- Connects one end of a row of AA cells to a lead in a toy's battery bay. Two per toy, 200,000 a year: one meets a plus pole, the other carries a coil spring for a minus pole.
- Datum: bay floor, on the cell's centre line. The cell's axis is 7.7 mm up.
- It goes down from above into a groove in the end wall: 8.8 mm wide at the top, 8.6 at the floor, 0.6 deep, held in front by cheeks that leave 6 mm open.
- The pole must be met 0.5 mm behind the cheeks' faces, which stand 1.8 mm from the contact's back.
- From 11.4 mm up the wall leans back by 30 degrees, and cells slide in over it.
- Spring: 3.9 mm inside, to be soldered on.
- The floor is 1.6 mm thick, with a 2.9 × 1.0 mm slot; a 26 AWG lead, 1.2 mm over its insulation, is soldered below it.
- Up to 0.7 A.

One strip of 0.4 mm steel does all of it, stamped and bent in a die and nickel-plated so that it conducts, solders and doesn't rust. The springs give the contact force, so the strip needn't flex and soft DC01 will do.

The tongue is 8 mm wide and slides freely down the groove. A barb on each edge, 3 mm up, spans 8.9 mm and bites about 0.14 mm into each wall, so nothing else has to hold it.

At the cell's axis a pip is embossed, 0.9 mm high and 2 mm across its top. It reaches the plus pole between the cheeks, and at the other end its 3.8 mm foot centres the spring for soldering.

The top is bent back 30 degrees and lies on the wall's slope, so a cell slides over metal and can't catch an edge. Below, a tag 2.4 mm wide and 6.5 long passes the floor, with a 1 mm hole for the lead.

CAD program (CadQuery, mm):

```python
"""End contact: x runs across the tongue, y up from the bay's floor, and z from the contact's back toward the cell."""

import math

import cadquery as cq

PLAY = 0.3  # length of the flat at each barb's tip
BAY_FLOOR = 20.6
CELL_PITCH = 14.6
CELL_Z = 28.3
RAMP_ANGLE = 30
STRIP, STRIP_R = 0.4, 0.4
CONTACT_HALF, CONTACT_BAR, CONTACT_KNEE, CONTACT_LIP, CONTACT_CORNER = 4, 9.7, 11.2, 3.4, 0.6
BARB, BARB_Y, BARB_LENGTH = 0.45, 3, 1.5  # a barb's reach beyond the tongue's edge, the height of its top, and its length
PIP_D, PIP_HEIGHT = 2, 0.9  # it meets a plus pole, or centres a spring
TAG_WIDTH = 2.4
TAG_LENGTH = 6.5
TAG_HOLE = 1


def poles(cells):
    """Where the cells stand, from the middle of their contact."""
    return [(k - (cells - 1) / 2) * CELL_PITCH for k in range(cells)]


def contact_outline(cells, top):
    """A barbed tongue for each cell; a single one has a solder tag, and two are joined by a bar over the cheeks."""
    edge = [(CONTACT_HALF - CONTACT_CORNER, 0), (CONTACT_HALF, CONTACT_CORNER), (CONTACT_HALF, BARB_Y - BARB_LENGTH),
            (CONTACT_HALF + BARB, BARB_Y - PLAY), (CONTACT_HALF + BARB, BARB_Y), (CONTACT_HALF, BARB_Y)]
    x = poles(cells)[-1]
    start = [(TAG_WIDTH / 2, -TAG_LENGTH), (TAG_WIDTH / 2, 0)] if cells == 1 else \
        [(x - CONTACT_HALF, CONTACT_BAR), *[(x - dx, y) for dx, y in edge[::-1]]]
    right = [*start, *[(x + dx, y) for dx, y in edge], (x + CONTACT_HALF, top)]
    return right + [(-x, y) for x, y in right[::-1]]


def bend_point(radius, angle):
    """A point of the knee's bend, in y and z, at an angle from the flat strip."""
    a = math.radians(angle)
    return centre[0] + radius * math.sin(a), centre[1] + radius * math.cos(a)


cells = 1

half, centre = poles(cells)[-1] + CONTACT_HALF, (CONTACT_KNEE, -STRIP_R)

lip = (
    cq.Workplane("YZ")
    .moveTo(CONTACT_KNEE, STRIP)
    .threePointArc(bend_point(STRIP_R + STRIP, RAMP_ANGLE / 2), bend_point(STRIP_R + STRIP, RAMP_ANGLE))
    .polarLine(CONTACT_LIP, -RAMP_ANGLE)
    .polarLine(STRIP, -90 - RAMP_ANGLE)
    .polarLine(CONTACT_LIP, 180 - RAMP_ANGLE)
    .threePointArc(bend_point(STRIP_R, RAMP_ANGLE / 2), (CONTACT_KNEE, 0))
    .close()
    .extrude(half, both=True)
)
plate = cq.Workplane("XY").polyline(contact_outline(cells, CONTACT_KNEE)).close().extrude(STRIP).union(lip)

pip = cq.Workplane(obj=cq.Solid.makeCone(PIP_D / 2 + PIP_HEIGHT, PIP_D / 2, PIP_HEIGHT))
for x in poles(cells):
    plate = plate.union(pip.translate((x, CELL_Z - BAY_FLOOR, STRIP)))
    plate = plate.cut(pip.translate((x, CELL_Z - BAY_FLOOR, 0)))

if cells == 1:
    tag_hole = cq.Workplane("XY").center(0, TAG_WIDTH / 2 - TAG_LENGTH).circle(TAG_HOLE / 2).extrude(STRIP)
    plate = plate.cut(tag_hole)

result = plate
```
